A cutter spindle is raised and lowered by a steel Tr20x4 screw. This nut rides on the screw and moves the arm that carries the spindle. Take the arm's underside as zero, at the lift's zero setting.

The steel arm is 22 mm thick with a 32 mm bore, in a round end 50 mm across. The screw's neck, 21.95 mm across, ends 43 mm below zero; its thread begins 8 mm above that. A collar 30 mm across is fixed to the screw with its face 47 mm above zero. The nut itself must stop on these two, after 35 mm down and 25 mm up, so that the arm is never strained.

Lifting takes 1,300 N, and a hand forcing the wheel at a stop can load the thread with 8.2 kN. Settings change several times a day, in dust, with monthly grease. Annual quantity: 150.

The nut is 30 mm long because the stops ask for it: its lower face lies 8 mm below the arm and its upper face is flush with the arm's top, which gives 35 mm down and 25 mm up.

The lower 8 mm is a 44 mm flange under the arm. Lifting force goes through it, so the press fit doesn't carry the spindle. The body is 32.05 mm in the 32 mm bore, tapered over its last 2 mm so that it starts straight when pressed in from below.

At the lower stop only 22 mm of thread is engaged, 5.5 turns. Lifting then presses the flanks with 1,300 / (3.14 x 18 x 2 x 5.5) = 2.1 MPa, and a forced wheel with 13 MPa.

CuSn12 bronze slides well on the steel screw and wears before it does. The nut is turned, thread included.

CAD program (CadQuery, mm):

```python
"""Lift nut."""

import math
import cadquery as cq

LIFT_THREAD = 20
LEAD = 4
CARRIER_Z = (97, 153)
CARRIER_ARM = 22
LIFT_NUT_D = 32
LIFT_NUT_Z = CARRIER_Z[1] - CARRIER_ARM
LIFT_NUT_FLANGE = (44, 8)


def span(size, middle=0):
    return middle - size / 2, middle + size / 2


def turned(profile):
    """A profile of (diameter, z), revolved about z."""
    return cq.Workplane("XZ").polyline([(d / 2, z) for d, z in profile]).close().revolve(360, (0, 0, 0), (0, 1, 0))


def one_turn(lead, flank):
    """One right-handed turn of a groove; flank gives its half width at two radii."""
    path = cq.Wire.makeHelix(lead, lead, (flank[0][0] + flank[1][0]) / 2)
    profile = [(r, -z) for r, z in flank] + flank[::-1]
    return cq.Workplane("XZ").polyline(profile).close().sweep(path, isFrenet=True)


def trapezoid_flank(d, nut=False):
    """The groove of an ISO 2904 thread, with 0.25 of crest clearance and 0.2 of backlash."""
    middle, slope = d / 2 - LEAD / 4, math.tan(math.radians(15)) * (-1 if nut else 1)
    return [(r, LEAD / 4 + 0.05 + (r - middle) * slope) for r in span(LEAD / 2 + 0.5, middle)]


def helix(body, groove, lead, zs, origin=0):
    """Cuts a groove's turns between two heights; it crosses +x at origin."""
    for turn in range(math.floor((zs[0] - origin) / lead - 0.125), math.ceil((zs[1] - origin) / lead - 0.125)):
        place = cq.Location((0, 0, origin + (turn + 0.125) * lead), (0, 0, 45))
        body = body.cut(cq.Workplane(obj=groove.val().moved(place)))
    return body


def lift_nut_profile():
    bore, (flange, under) = LIFT_THREAD - LEAD, LIFT_NUT_FLANGE
    return [(bore, -under), (flange, -under), (flange, 0), (LIFT_NUT_D + 0.05, 0), (LIFT_NUT_D + 0.05, CARRIER_ARM - 2), (LIFT_NUT_D - 1, CARRIER_ARM), (bore, CARRIER_ARM)]


groove = one_turn(LEAD, trapezoid_flank(LIFT_THREAD, nut=True))
nut = turned(lift_nut_profile())
nut = helix(nut, groove, LEAD, (-LIFT_NUT_FLANGE[1] - 2, CARRIER_ARM + 2), LEAD / 2 - LIFT_NUT_Z)

result = nut
```
